Inside a robot's waist, the lower edges of its two torso shells must be tied to the mast. With the origin between the drive wheels, y rearward and heights from the floor, the mast is two upright 25 mm square steel tubes at x ±50 with their rear faces at y 27.5, and the shells are met through 10 mm spacers with M5 studs at height 930, one in front at x 0 starting from y -71.9 and two behind at x ±12 starting from y 61.9. A floating plastic collar between the mast and the shells, slotted for the spacers, leaves an oval from y -75 to 65 and x ±89, a cable trunk has to pass upward in a 25 mm grommet, a shove puts up to 80 N on one fixing, and the volume is 300 a year.

The fixings face forward and back, while the mast passes straight up, so the part needs a level plate with upright tabs. Both come from one blank of 4.76 mm mild steel with two bends, and steel can be welded to the tubes.

The plate is 156 × 108 mm with 40 mm corners, which keeps it inside the oval collar. Two square openings of 25.5 mm slide over the tubes. Their rear edges lie at y 27.5, so the tubes' backs locate the ring and the 0.5 mm of play falls in front. A 25 mm hole between them takes the trunk's grommet.

The tabs are 42 mm wide and 45 mm high, with M5 threads 36 mm above the plate's underside. A shove of 80 N bends a tab with 2.5 N m, or 16 MPa.

The ring is laser cut, bent and tapped, then welded in place and powder coated with the mast, its threads plugged against the powder.

The model, in CadQuery:

```python
"""Waist ring. Its x runs from the robot's front to its back and its y to the robot's right; z = 0 is the plate's underside, 894 above the floor. The two tabs take the spacers' studs."""

import cadquery as cq

SIDES = (1, -1)  # left, right
THICK = 4.76
WALL = 4
SPINE_Y = 15  # the plane of the mast, the shoulders and the upper arms
WAIST = (100, -86, 76)  # half width, front, back
WAIST_SCREW_Z, WAIST_SCREW_X = 930, 12
TUBE, TUBE_WALL, TUBE_INNER_R, TUBE_PLAY = 25, 2, 1, 0.5
MAST_X = 50
RING, RING_Y, RING_Z = (156, 108, 40), -5, 894
RING_TAB_W, RING_TAB_H, RING_GROMMET = 42, 45, (-16, SPINE_Y)
WAIST_SPACER_L = 10  # from the ring's tabs through the collar's slots to the shells
WAIST_GRIP = WALL + 0.15  # the spacers' corners bear on the hollow side of the wall
RING_INSET = WAIST_GRIP + WAIST_SPACER_L + THICK / 2
RING_FRONT, RING_BACK = WAIST[1] + RING_INSET, WAIST[2] - RING_INSET
GROMMET_HOLE = 25  # hole in the panel


# A folded strip along y; the inner radius of its bends is its thickness.
tabs = (
    cq.Workplane("XZ")
    .polyline([
        (RING_FRONT - THICK / 2, RING_TAB_H),
        (RING_FRONT - THICK / 2, 0),
        (RING_BACK + THICK / 2, 0),
        (RING_BACK + THICK / 2, RING_TAB_H),
        (RING_BACK - THICK / 2, RING_TAB_H),
        (RING_BACK - THICK / 2, THICK),
        (RING_FRONT + THICK / 2, THICK),
        (RING_FRONT + THICK / 2, RING_TAB_H),
    ])
    .close()
    .extrude(RING_TAB_W / 2, both=True)
    .edges("|Y").filter(lambda e: abs(e.Center().z - THICK) < 0.01).fillet(THICK)
    .edges("|Y and <Z").fillet(2 * THICK)
)

width, depth, radius = RING
plate = (
    cq.Workplane("XY")
    .center(RING_Y, 0)
    .rect(depth, width)
    .extrude(THICK)
    .edges("|Z").fillet(radius)
)

uprights = (
    cq.Workplane("XY")
    .pushPoints([(SPINE_Y - TUBE_PLAY / 2, s * MAST_X) for s in SIDES])  # it is located on the uprights' backs
    .rect(TUBE + TUBE_PLAY, TUBE + TUBE_PLAY)
    .extrude(THICK)
    .edges("|Z").fillet(TUBE_INNER_R + TUBE_WALL)
)
grommet = (
    cq.Workplane("XY")
    .center(RING_GROMMET[1], -RING_GROMMET[0])
    .circle(GROMMET_HOLE / 2)
    .extrude(THICK)
)

screw_z = WAIST_SCREW_Z - RING_Z
front_screw = cq.Workplane("YZ").center(0, screw_z).circle(5 / 2).extrude(WAIST[1])
back_screws = (
    cq.Workplane("YZ")
    .pushPoints([(s * WAIST_SCREW_X, screw_z) for s in SIDES])
    .circle(5 / 2)
    .extrude(WAIST[2])
)

result = plate.union(tabs).cut(uprights).cut(grommet).cut(front_screw).cut(back_screws)
```
